In a laser marker's beam expander, the front lens sits in a screwed cell that is turned to set the focus. Once set, it must not creep, and this part locks it.

The cell has an M16 x 0.5 outside thread. It screws into the end of a tube 20 mm across, whose flat end face is the datum. The cell's own flange, also 20 across, stands nominally 4.5 mm in front of that face. The part works in this gap and must leave the cell some travel toward the tube.

It is tightened and loosened by fingers, on the bench, with no tool. The beam passes inside the cell and never touches it. Apart from the tightening there is no load, only the gentle motion of the head on its lift. Stray laser light may reach it, so it shouldn't shine. Count on 2,000 a year.

A jam nut does this with one piece: tightened against the tube's end face, it pulls the cell's thread against the tube's thread and takes out the play. It is turned from 6061, like a plain ring, and anodised black against stray light.

It is 3 mm high. That gives six turns of the 0.5 pitch, and in the 4.5 mm gap it leaves 1.5 mm, so the cell can still go three turns further in before its flange meets the ring.

The outside is 20 mm, flush with tube and flange, which gives the fingers a rim to turn and 2 mm of metal outside the thread. The rim is only 2 mm wide between its chamfers, and if it were smooth, that would be too little for bare fingers to lock and free the cell surely. So it has a straight knurl of 0.8 mm pitch, 20 mm across when finished and rolled before the thread is cut. Its grooves are 0.3 mm deep and leave 1.7 mm of metal under them. Both rims have a 0.5 chamfer, so no sharp edge meets the fingers.

The locking face and the thread are cut in one chucking. They are then square to each other, and tightening doesn't tilt the cell and its lens.

CAD program (OpenSCAD, mm):

```openscad
// Cell ring. It locks the focus cell against the tube's face. Its rim is knurled for bare fingers.

$fn = 96;

EXPANDER_D = 20;
CELL_THREAD = 16;
CELL_RING_H = 3;
EXPANDER_CHAMFER = 0.5;
KNURL_TEETH = 78;  // a pitch of 0.8 round the rim
KNURL_DEPTH = 0.3;  // less than the chamfer, so the grooves end clear of the locking face
eps = 0.01;

// A cylinder on the z axis, chamfered at both ends.
module chamfered_bar(d, z0, z1, c) {
    translate([0, 0, z0])
        rotate_extrude()
            polygon([
                [0, 0],
                [d / 2 - c, 0],
                [d / 2, c],
                [d / 2, z1 - z0 - c],
                [d / 2 - c, z1 - z0],
                [0, z1 - z0]
            ]);
}

// The grooves of a straight knurl, 90 degrees wide, to be cut from a rim.
module knurl_grooves(d, z0, z1) {
    for (k = [0 : KNURL_TEETH - 1])
        rotate([0, 0, k * 360 / KNURL_TEETH])
            translate([d / 2, 0, z0])
                linear_extrude(height = z1 - z0)
                    polygon([
                        [-KNURL_DEPTH, 0],
                        [eps, -KNURL_DEPTH - eps],
                        [eps, KNURL_DEPTH + eps]
                    ]);
}

difference() {
    chamfered_bar(EXPANDER_D, 0, CELL_RING_H, EXPANDER_CHAMFER);
    translate([0, 0, -eps])
        cylinder(d = CELL_THREAD, h = CELL_RING_H + 2 * eps);
    knurl_grooves(EXPANDER_D, -eps, CELL_RING_H + eps);
}
```
